A home cross trainer stands on a cross bar at its front, and 4,000 of these bars are needed a year. Measured from the bar's axis, which runs 41 mm above the floor, the frame's angle plate rests 22.5 mm above and 50 mm behind, and two level M10 bolts, each in a 16 mm sleeve, pass through 65 mm left and right of the middle. Levelling feet screw into 16 mm round nuts let into the underside at 272 mm each side, with a 3 mm web welded across the bore on top of each nut, a 25 mm carrying handle enters the front at 120 mm each side, rising forward at 32°, and end caps push 11 mm into the bar. On an uneven floor one foot may carry 1,200 N; the room is indoors, with dripping sweat, and the bar with its caps must stay within 800 mm.

The bar must carry a foot load sideways to the bolts and fill the frame's angle plate, so I use flat-oval tube, 100 × 45 × 2 mm, laid flat. Bending at the bolts is 1,200 N × (272 − 65) mm = 248 Nm. With a section modulus of about 7,300 mm³ that gives 34 MPa, so S235 is enough. The flat underside can't take the foot's push alone: across its 55 mm, 1,200 N × 55 mm / 8 = 8,250 Nmm, and a strip about 50 mm long, with a section modulus of 33 mm³, would see some 250 MPa, past S235's 235 MPa. The webs on the nuts carry that push to the rounded edges and the top instead. Like the nuts, they are pieces of their own, so the model of the bar leaves them out.

The bar is 584 mm long. The foot nut ends 280 mm from the middle and the cap's spigot starts at 281 mm, so they just clear.

It is sawn from stock and drilled in a jig. The holes for the bolt sleeves are 16.2 mm and go through both rounded edges at mid-height, where bending stress is low. The nuts' holes, also 16.2 mm, pierce only the underside. The handle's holes are 25.5 mm and pierce only the front edge, at 32°. At 25 mm they would leave the 25 mm tube no play, and its two legs might not enter together. Powder coat after welding keeps sweat off the steel.

The model, in CadQuery:

```python
"""Front stabiliser."""

from math import cos, radians, sin
import cadquery as cq

LEFT, RIGHT = SIDES = -1, 1

STABILISER = dict(w=100, h=45, wall=2)
STABILISER_Y = 292
STABILISER_BOLT_Y = 65
CRUSH_TUBE_D = 16
FOOT_Y = 272
FOOT_NUT_D = 16
HANDLE_D = 25
HANDLE_RISE = 32
HANDLE_Y = 120
NOSE = (STABILISER["w"] - STABILISER["h"]) / 2

# The oval tube, lying along Y
w, h, wall = STABILISER["w"], STABILISER["h"], STABILISER["wall"]
stabiliser = (
    cq.Workplane("XZ")
    .slot2D(w, h)
    .slot2D(w - 2 * wall, h - 2 * wall)
    .extrude(STABILISER_Y, both=True)
)

# Crush tube holes, right through along X
bolt_holes = (
    cq.Workplane("YZ")
    .pushPoints([(side * STABILISER_BOLT_Y, 0) for side in SIDES])
    .circle((CRUSH_TUBE_D + 0.2) / 2)
    .extrude(w, both=True)
)

# Foot nut holes, through the bottom wall only
foot_holes = (
    cq.Workplane("XY")
    .pushPoints([(0, side * FOOT_Y) for side in SIDES])
    .circle((FOOT_NUT_D + 0.2) / 2)
    .extrude(-30)
)

# Handle holes, rising out through the nose, with play for both legs to enter together
rise = radians(HANDLE_RISE)
handle_frame = cq.Plane(
    origin=(-NOSE, 0, 0), xDir=(0, 1, 0), normal=(-cos(rise), 0, sin(rise))
)
handle_holes = (
    cq.Workplane(handle_frame)
    .pushPoints([(side * HANDLE_Y, 0) for side in SIDES])
    .circle((HANDLE_D + 0.5) / 2)
    .extrude(40)
)

result = stabiliser.cut(bolt_holes).cut(foot_holes).cut(handle_holes)
```
